Two small latches in a switch box each swing on a pivot fixed to a sheet wall. The same pivot serves both, so 3,000 are needed a year.

- The wall is 1.5 mm steel with an 8 mm hole, already painted when the pivot is fitted.
- A bronze spacer stands on the wall: 5 mm thick, 10.5 mm bore.
- The latch on top of it is 3 mm thick with a 10 mm bore. It must swing up to 15 degrees freely, and not come off.
- The larger load is 206 N across the pivot, at the middle of the latch, 6.5 mm from the wall.
- The pivot must not work loose or be removable without damage.
- Dry indoor air; the latches move each time the cover is opened.

A shoulder rivet fixes the pivot and sets the latch's freedom in one part. The shoulder is 8.2 mm long against 8 mm of spacer and latch, so setting the rivet can't pinch the latch. At 9.8 mm diameter it leaves 0.2 mm in the bore.

The step down to the 7.9 mm tail seats on the wall around its 8 mm hole. The tail is then riveted over outside to 12 mm across and 2 mm high, which no screwdriver can undo. Inside, a 14 mm head keeps the latch on.

The tail carries 206 N x 6.5 mm = 1.3 N m, or 28 MPa in bending. Strength therefore leaves room for a soft steel, and C10C is chosen because it spreads under the riveting tool without cracking.

The blank is turned from bar, which needs no heading dies for 3,000 a year, and zinc plated before it is set.

The part in build123d (millimetres):

```python
"""Catch rivet."""

from build123d import *

SHEET = 1.5
PLATE = 3
PLAY = 0.2
PIVOT_D = 10
TAIL_D = 8
TAIL_AF = 6
SPACER = 5
CATCH_RIVET = (14, 2, 1, PLATE + SPACER + PLAY, SHEET)
UP, DOWN = (Align.CENTER, Align.CENTER, Align.MIN), (Align.CENTER, Align.CENTER, Align.MAX)


def rivet(head_d, head_h, crown, shoulder, grip, blank, upset=2, flats=False):
    """A shoulder rivet below its head, as set, or as a blank with a straight tail of the same volume."""
    with BuildPart() as p:
        Cylinder(head_d / 2, head_h, align=UP)
        fillet(p.edges().sort_by(Axis.Z)[-1], crown)
        if shoulder:
            Cylinder((PIVOT_D - PLAY) / 2, shoulder, align=DOWN)
        with BuildSketch() as tail:
            Circle((TAIL_D - 0.1) / 2)
            if flats:
                Rectangle(2 * TAIL_D, TAIL_AF - 0.1, mode=Mode.INTERSECT)
        with Locations((0, 0, -shoulder - grip)):
            formed = Cylinder(6, upset, align=DOWN, mode=Mode.PRIVATE)
        extrude(amount=-shoulder - grip - (round(formed.volume / tail.sketch.area, 1) if blank else 0))
        if not blank:
            add(formed)
    return p.part


blank = False

result = rivet(*CATCH_RIVET, blank)
```
